The chassis plate of a 71 kg wheeled room disinfector needs a lip under its edge, to stiffen it and to anchor a strap on each side. Two pieces make up the lip of one machine: 300 a year.

Datum: centre of the plate's underside. The plate is 6.35 mm mild steel, 532 × 476 mm at the middles of its convex faces (sides R1391, ends R2991, corners R41).

Each strap hangs outside the lip with its inner face at x = ±266 and ends 14 mm below the datum. One M4 screw, put in from outside at y = 0 and 7 mm below the datum, draws it in against soft sponge seals.

Castor forks begin 12 mm below the datum. Down to 14 mm they sweep a radius of 37 mm about (±210, ±188), and more lower down. Hands touch this edge, and floors are mopped wet.

The lip has to follow a curved outline, take one screw and stay clear of the castors. I cut a flat strip of 3.04 mm mild steel by laser, roll it to the plate's outline and weld it on. Steel joins directly to the steel plate.

Each piece covers one side and both its corners, so the same piece turned round makes the other half. The two stop 1 mm apart at front and rear.

A height of 14 mm ends level with the strap and puts the screw at mid-height. The 5.4 mm hole takes a self-clinching M4 nut, because nobody can hold a loose nut behind the lip. About 4 mm of steel remains above and below it. The inner face passes the forks' sweep by about 2 mm.

Brushing breaks the long edges by 0.25 mm for the hands. Powder coating follows welding, so that it covers the joint too.

The part in CadQuery (millimetres):

```python
"""Chassis rim. Half of the band that is welded under the chassis plate's edge.

The origin is 14 mm below the centre of the plate's underside, level with the band's lower edge; z points up to the plate."""

import math
import cadquery as cq

PLATE = 3.04
CLINCH = {3: 4.2, 4: 5.4, 5: 6.4}  # holes for self-clinching nuts
EDGE_BREAK = 0.25  # brushed onto the cut edges that a hand meets
WIDTH, DEPTH = 550, 494
SIDE_R, FACE_R, CORNER_R = 1400, 3000, 50
BASE_INSET = 9
RIM_H = 14
STRAP_SCREW_Z = 7
STRAP_X = WIDTH / 2 - BASE_INSET
SPLIT_X = 0.5  # where the half band ends


def polar(centre, radius, angle):
    """The point of a circle at an angle in radians."""
    return (centre[0] + radius * math.cos(angle), centre[1] + radius * math.sin(angle))


def plan(inset=0.0):
    """The right half of the cabinet's outline, moved in by inset."""
    side = (WIDTH / 2 - SIDE_R, 0)
    face = (0, DEPTH / 2 - FACE_R)

    # the corner's centre lies CORNER_R inside both the side's and the face's arc
    a, b = SIDE_R - CORNER_R, FACE_R - CORNER_R
    d = math.dist(side, face)
    side_angle = math.acos((a**2 + d**2 - b**2) / (2 * a * d)) + math.atan2(face[1], -side[0])
    corner = polar(side, a, side_angle)
    face_angle = math.atan2(corner[1] - face[1], corner[0])
    end_angle = math.acos(SPLIT_X / (FACE_R - inset))

    end = polar(face, FACE_R - inset, end_angle)
    face_mid = polar(face, FACE_R - inset, (end_angle + face_angle) / 2)
    face_end = polar(face, FACE_R - inset, face_angle)
    corner_mid = polar(corner, CORNER_R - inset, (face_angle + side_angle) / 2)
    side_end = polar(side, SIDE_R - inset, side_angle)

    def low(p):
        return (p[0], -p[1])

    return (
        cq.Workplane("XY")
        .moveTo(*end)
        .threePointArc(face_mid, face_end)
        .threePointArc(corner_mid, side_end)
        .threePointArc((WIDTH / 2 - inset, 0), low(side_end))
        .threePointArc(low(corner_mid), low(face_end))
        .threePointArc(low(face_mid), low(end))
        .close()
    )


rim = plan(BASE_INSET).extrude(RIM_H).cut(plan(BASE_INSET + PLATE).extrude(RIM_H))

# the long edges and the upright edges at the band's two ends
rim = rim.edges("%CIRCLE or (|Z and <X)").chamfer(EDGE_BREAK)

rim = rim.cut(
    cq.Workplane("YZ", origin=(STRAP_X, 0, STRAP_SCREW_Z))
    .circle(CLINCH[4] / 2)
    .extrude(8, both=True)
)

result = rim
```
